A motor switch with a fuse block below it clips onto a 35 x 7.5 mm rail. Fixed hooks on the upper lip carry its weight, at most 350 g; this part keeps the lower edge from swinging out. Heights run down from the rail's centre line, depths forward from the panel.

- Catch the lower lip: edge at 17.5, depth 6.5 to 7.5 mm. Snap on when the switch is pushed home.
- Slide in the housing's groove, open at the bottom. It is 10.5 mm wide, and 14.4 mm between depths 4.35 and 7.5 from 21 downward.
- Return by a spring, 4 mm outside, 11 mm free, 3.2 mm solid, 0.9 N/mm. The housing holds its front half in a pocket from 20.3 to 28.3; its axis is at depth 7.4.
- Travel 3 mm, stopped by the block's top at 33.2. A passage there is 10.6 mm wide, up to depth 6.4.
- Release by screwdriver from either side, in a gap at least 6 mm deep behind the block, below 35.6.

Yearly need: 20,000.

Pushing the switch onto the rail has to move the latch without a tool, so its tip has a ramp of about 45 degrees on the panel side. The tip reaches up to 15.8 mm and so holds 17.5 - 15.8 = 1.7 mm of lip. That is well within the 3 mm of travel.

It is injection moulded in acetal, which slides in the plastic groove without grease. Wings 2 mm wide on each side run in the broad part of the groove and keep the latch from falling out at the back. Their upper ends stop it at rest; their lower ends, at 30.2 mm, meet the fuse block after 3 mm.

The spring lies in an 8 mm window and pushes with 0.9 x 3 = 2.7 N at rest and 5.4 N when pulled. A floor closes the lower part of the window. The spring goes in squeezed through the 4.2 mm left open, then stretches out over the floor and is kept in.

The tab runs on below the block's top, with a notch 2.5 mm deep in each edge for the screwdriver.

CAD program (build123d, mm):

```python
"""Rail latch. X runs along the rail, Y up from its centre line (the brief's heights are -Y), Z forward from the panel."""

from build123d import *

DRAFT = 0.6
BOTH, CUT = (1, -1), Mode.SUBTRACT
RAIL_Z = 7.5
RAIL_SLOT = 1.3
HEEL_Y = 19
LIP_Z = RAIL_Z - RAIL_SLOT
LATCH_W, LATCH_Z, LATCH_TIP_Y, LATCH_TAB_Y, LATCH_PULL = 10, (2.7, 7.35), -15.8, -41.8, 3
LATCH_WING_W = 14
LATCH_WING_Y = -21
LATCH_WING_Z = 4.5
LATCH_WINDOW_Y = (-28.3, -20.3)
LATCH_FLOOR_Y, LATCH_FLOOR_Z = -24.5, 5.2  # the spring goes in squeezed, beside this floor
HOLDER_Y = (-91.5, -33.2)
LATCH_SPRING = (0.4, 4, 6, 11, LATCH_WINDOW_Y[1] - LATCH_WINDOW_Y[0])


def drafted(sketch, z, mode=Mode.ADD, taper=DRAFT):
    """Extrudes an outline from z[0] to z[1]; it narrows on the way."""
    with BuildPart() as prism:
        extrude(sketch, abs(z[1] - z[0]), dir=(0, 0, 1), taper=taper)
    add(Pos(0, 0, z[0]) * (prism.part if z[1] > z[0] else prism.part.mirror(Plane.XY)), mode=mode)


def pad(width, y, z, xs=(0,), ends=(1,), mode=Mode.ADD, taper=DRAFT, r=0):
    """Drafted pads or pockets from y[0] to y[1], one at each of xs, at one end or both; r rounds their corners."""
    with BuildSketch() as outline:
        with Locations([(x, end * sum(y) / 2) for x in xs for end in ends]):
            Rectangle(width, abs(y[1] - y[0]))
        if r:
            fillet(outline.vertices(), r)
    drafted(outline.sketch, z, mode, taper)


def across(points, width, xs=(0,), mode=Mode.ADD):
    """A (y, z) outline extruded along X, centred on each of xs."""
    with BuildSketch(*[Plane.YZ.offset(x - width / 2) for x in xs]) as outline:
        with BuildLine():
            Polyline(points, close=True)
        make_face()
    extrude(outline.sketch, width, dir=(1, 0, 0), mode=mode)


shoulder_y = HOLDER_Y[1] + LATCH_PULL
with BuildPart() as latch:
    with BuildSketch() as plan:
        with Locations((0, LATCH_TAB_Y)):
            Rectangle(LATCH_W, LATCH_TIP_Y - LATCH_TAB_Y, align=(Align.CENTER, Align.MIN))
        fillet(plan.vertices().group_by(Axis.Y)[0], 1.5)
    drafted(plan.sketch, (LIP_Z, LATCH_Z[0]))
    pad(LATCH_W, (shoulder_y, -HEEL_Y), (LIP_Z, LATCH_Z[1]), taper=0)
    pad(LATCH_WING_W, (shoulder_y, LATCH_WING_Y), (LATCH_WING_Z, LATCH_Z[1]), taper=0)
    across([(LATCH_TIP_Y + 0.1, LIP_Z - 0.5), (LATCH_TIP_Y - 3, LATCH_Z[0]), (LATCH_TIP_Y + 0.1, LATCH_Z[0])], LATCH_W + 1, mode=CUT)  # the rail's lip pushes it back
    pad(LATCH_SPRING[1] + 0.3, LATCH_WINDOW_Y, (LATCH_Z[0], LATCH_Z[1]), mode=CUT, taper=0)
    pad(LATCH_SPRING[1] + 0.3, (LATCH_WINDOW_Y[0], LATCH_FLOOR_Y), (LATCH_Z[0], LATCH_FLOOR_Z), taper=0)  # keeps the spring in
    pad(5, (LATCH_TAB_Y + 2.2, LATCH_TAB_Y + 5.6), (LATCH_Z[0], LIP_Z), [s * LATCH_W / 2 for s in BOTH], mode=CUT)  # notches for a screwdriver from either side

result = latch.part
```
